An actuator lifts a robot's boom from one side. This post stands out from the aluminium cradle under the boom and carries the actuator's eye. 40 a year, outdoors.

Measured outward from the cradle's right face:
- The cradle is 65.4 mm thick, with a plain 25 mm hole right through. Its left side is free, and the nut there bears on a 3 mm washer.
- The centre of the eye is at 72.3 mm. The eye is 26 mm wide, bored 13 mm, and needs 1 mm of play each side.
- The eye turns on a shoulder screw with a shoulder 13 × 40 mm and 16 mm of M10 thread.
- The force at the eye is 6 kN, and 7.8 kN at the motor's peak, square to the post and in changing directions.

Everything hangs on one side, so bending decides. At the cradle's face the peak is 7.8 kN × 72.3 mm = 564 N m. A solid 25 mm shank has a section modulus of 1,530 mm³ and sees about 370 MPa. That rules out mild steel, and the post is turned from 42CrMo4.

The shank fills the hole but for its last 1 mm and a 2.5 mm chamfer at its mouth, so the aluminium carries the moment over nearly its full thickness. An M20 × 1.5 end takes a thin nut over the washer. On the other side a 36 mm collar, 6 mm thick, seats on the cradle.

The shank meets this collar just where the bending peaks. A sharp corner would raise the 370 MPa there at least 2.7 times, to about 1,000 MPa, past the 750 MPa at which quenched and tempered 42CrMo4 yields, and a force that changes direction could soon start a crack. So the corner has a 2 mm radius. To clear it, the cradle's designer is asked for a 2.5 mm × 45° chamfer at the right mouth of the hole, which leaves the collar a ring 2.5 mm wide to seat on. The hole then grips 2.5 mm further in, where the peak is 7.8 kN × 74.8 mm = 583 N m, or about 380 MPa. The radius raises that 1.8 times, to about 690 MPa, which is below yield.

A crack is still possible in time. At 6 kN the corner sees about 530 MPa, and under a force that keeps reversing this steel lasts without limit only up to about 400 MPa. So the post is taken out once a year and its corner checked for cracks with dye.

Outside, the post is 30 mm across and ends at 58.3 mm, 1 mm short of the eye. The screw's shoulder spans eye and play with 28 mm, and the remaining 12 mm sit in a 13 mm counterbore. So the shoulder, and not the M10 thread, takes the bending.

CAD program (CadQuery, mm):

```python
"""Pitch post."""

import cadquery as cq

LEAD_IN = 0.5
PIN_D = 25
BUSH_FLANGE = 2
END_FLOAT = 0.6
EYE_W = 26
EYE_D = 13
EYE_SEAT = 12  # depth to which an ISO 7379 shoulder enters its post
ARM_BOX = 70
PITCH_X = 105
CRADLE_W = ARM_BOX - 2 * BUSH_FLANGE - END_FLOAT


def land(d, z0, z1):
    """A cylinder about z, from z0 to z1."""
    return cq.Workplane("XY", origin=(0, 0, z0)).circle(d / 2).extrude(z1 - z0)


def eye_seat(z):
    """Takes an ISO 7379 shoulder screw, 13 x M10."""
    size, pitch = 10, 1.5
    core = size - pitch
    depth = EYE_SEAT + 20
    drilled = depth + 4 * pitch  # the tap drill goes 4 pitches further and ends in its point
    return (
        cq.Workplane("XZ", origin=(0, 0, z))
        .polyline([
            (0, 0),
            (EYE_D / 2, 0),
            (EYE_D / 2, -EYE_SEAT),
            (size / 2, -EYE_SEAT),
            (size / 2, -depth),
            (core / 2, -depth),
            (core / 2, -drilled),
            (0, -drilled - 0.3 * core),
        ])
        .close()
        .revolve(360, (0, 0), (0, 1))
    )


length = PITCH_X - EYE_W / 2 - 1 - CRADLE_W / 2
foot = 36
d = 30
grip = CRADLE_W + 2
spigot = PIN_D
root_r = 2  # where the shank meets the collar and bending peaks; a 2.5 x 45° chamfer in the cradle's hole clears it

# M20 x 1.5 thread, its relief, and a spigot through a plate that ends at z = 0
thread = land(20, -grip - 11, -grip - 1).faces("<Z").edges().chamfer(LEAD_IN)
relief = land(17.6, -grip - 1, 3 - grip)
pin = land(spigot - 0.03, 3 - grip, 0).faces("<Z").edges().chamfer(LEAD_IN)

collar = land(foot, 0, 6).edges("%CIRCLE").chamfer(LEAD_IN)
shank = land(d, 6, length).faces(">Z").edges().chamfer(LEAD_IN)

post = (
    thread.union(relief)
    .union(pin)
    .union(collar)
    .union(shank)
    .edges("%CIRCLE")
    .filter(lambda e: abs(e.Center().z) < 0.1 and e.radius() < spigot / 2)
    .fillet(root_r)
    .cut(eye_seat(length))
)

result = post
```
